- Encloses the back of a 433 MHz receiver board at a walking robot's hip. The aerial is on the board and must not be screened from the sides.
- Datum: middle of the mounting face, x across, y up, z towards the board.
- Board: 50 x 46 mm, upper corners 9 mm radius, lower corners 2 mm. It closes the open front, parts facing in.
- Parts on the board: a receiver 5 mm deep at x = 7 to 19, y = -20 to 10; a plug socket 6.1 mm deep and 12.4 mm wide, centred on y = 7, with its mouth at x = -24.5.
- Behind: a metal tab with M3 nuts at (0, -15.5) and (0, 3). Two screws clamp board, case and tab together.
- Handled by students, indoors.
- Yearly need: 200.

A metal box would screen the aerial, so this is a plastic tray. At 200 a year it is printed in ABS, open side up, and needs no supports.

The outline follows the board, which serves as the lid. Depth comes from the tallest part: a 1.2 mm floor plus 7.2 mm inside makes 8.4 mm and leaves 1.1 mm behind the 6.1 mm socket. The walls are 1.6 mm and clear the receiver's lower end by 1.4 mm.

Two 7 mm bosses rise to the full height round the 3.4 mm screw holes. They carry the clamping force straight from board to tab, so the screws can't bow the board or crush the floor.

The wall at -x has a gap 13.4 mm wide, open towards the board. The soldered socket drops into it as the board is fitted, with 0.5 mm on each side. The back edge has a 0.3 mm chamfer.

The model, in build123d:

```python
"""Radio case."""

from build123d import *

M3_CLEAR = 3.4
CHAMFER = 0.3
XH = dict(ways=4, pitch=2.5, pin=0.64, height=6.1, front=9.2, out=3)  # JST XH, side entry
RADIO_W, RADIO_H, RADIO_D = 50, 46, 8.4
RADIO_TOP_R, RADIO_LOW_R = 9, 2
RADIO_WALL, RADIO_FLOOR, RADIO_BOSS = 1.6, 1.2, 7
RADIO_SCREWS = [(0, -15.5), (0, 3)]
RADIO_SOCKET = (RADIO_W / 2 - XH["front"] - 0.5, 7)  # its pin row, seen from the parts' side of the board: x runs opposite to the case's
LOW = (Align.CENTER, Align.CENTER, Align.MIN)


def radio_outline(inset=0):
    with BuildSketch() as outline:
        Rectangle(RADIO_W - 2 * inset, RADIO_H - 2 * inset)
        fillet(outline.vertices().group_by(Axis.Y)[-1], RADIO_TOP_R - inset)
        fillet(outline.vertices().group_by(Axis.Y)[0], RADIO_LOW_R - inset)
    return outline.sketch


def socket_width(kind):
    return (kind["ways"] - 1) * kind["pitch"] + 4.9


with BuildPart() as case:
    extrude(radio_outline(), amount=RADIO_D, dir=(0, 0, 1))
    chamfer(case.edges().group_by(Axis.Z)[0], CHAMFER)
    extrude(Pos(0, 0, RADIO_FLOOR) * radio_outline(RADIO_WALL), amount=RADIO_D, dir=(0, 0, 1), mode=Mode.SUBTRACT)
    with Locations(*RADIO_SCREWS):
        Cylinder(RADIO_BOSS / 2, RADIO_D, align=LOW)
        Hole(M3_CLEAR / 2)
    with Locations((-RADIO_W / 2, RADIO_SOCKET[1], RADIO_FLOOR)):
        Box(2 * RADIO_WALL + 1, socket_width(XH) + 1, RADIO_D, align=LOW, mode=Mode.SUBTRACT)  # for the socket

result = case.part
```
